- Closes the top of a three-leg transformer core, and goes in only after the coils have been lowered over the legs.
- Flux: 3.2 V a turn at 60 Hz, at most 1.65 T.
- Datum: centreline of the core, and the upper edge of the windows.
- Legs: three, each 70 mm wide and 110 mm deep, 156 mm apart. The outer two end in 45° mitres that rise outwards from the window edge. The middle one ends in a 90° point, 35 mm above that edge. Groups of strips place these joints 5 mm to one side and the other in turn.
- Clamps press on the front and rear faces through flat liners.
- Two 18 mm sleeves, 78 mm left and right of centre, hold the yoke down from above; their undersides are 70 mm above the datum.
- Varnished and baked in place; 400 a year.

Because the coils go on first, the yoke has to be laced in strip by strip. It is a stack of sheared 0.3 mm strips of grain-oriented steel, with the grain lying lengthwise, as the flux does.

It is 70 mm high and 110 mm deep, like the legs, so it runs at the same 3.2 / (4.44 × 60 × 0.070 × 0.110 × 0.965) = 1.62 T.

Each strip is 382 mm long at the top, with 45° ends for the outer legs and a vee 70 mm wide and 35 mm deep for the middle one. The point of that leg fills the vee with steel again. Groups of strips are shifted 5 mm left and right in turn, so the joints overlap.

No bolt passes through. A 9 mm hole would leave 61 mm of height and raise the flux density there to 1.62 × 70 / 61 = 1.86 T. The straight upper edge is the seat for the sleeves instead.

The model, in FreeCAD:

```python
"""Yoke."""

import FreeCAD as App
import Part
from FreeCAD import Vector

LEG_W = 70
STACK = 110
LEG_PITCH = 156
PACKET, LAP_SHIFT = 5, 5  # strips are shifted to and fro in threes so that the mitres lap; drawn in thicker packets
CORE_W = 2 * LEG_PITCH + LEG_W


def packets():
    """The y at which each packet of core strips lies, and its shift."""
    return [(STACK / 2 - k * PACKET, LAP_SHIFT * (-1) ** k) for k in range(STACK // PACKET)]


def make_yoke():
    """Mitred strips with a vee for the centre leg. Drawn upside down: the windows lie toward +z, and their edge is at z = 35.

    Origin on the core's centreline, at half the yoke's height and depth.
    """
    x, w = CORE_W / 2, LEG_W / 2
    outline = [(-x, -w), (x, -w), (x - LEG_W, w), (w, w), (0, 0), (-w, w), (LEG_W - x, w), (-x, -w)]
    strips = []
    for y, shift in packets():
        wire = Part.makePolygon([Vector(px - shift, y, pz) for px, pz in outline])
        strips.append(Part.Face(wire).extrude(Vector(0, -PACKET, 0)))
    return strips[0].multiFuse(strips[1:]).removeSplitter()


result = make_yoke()
Part.show(result)
```
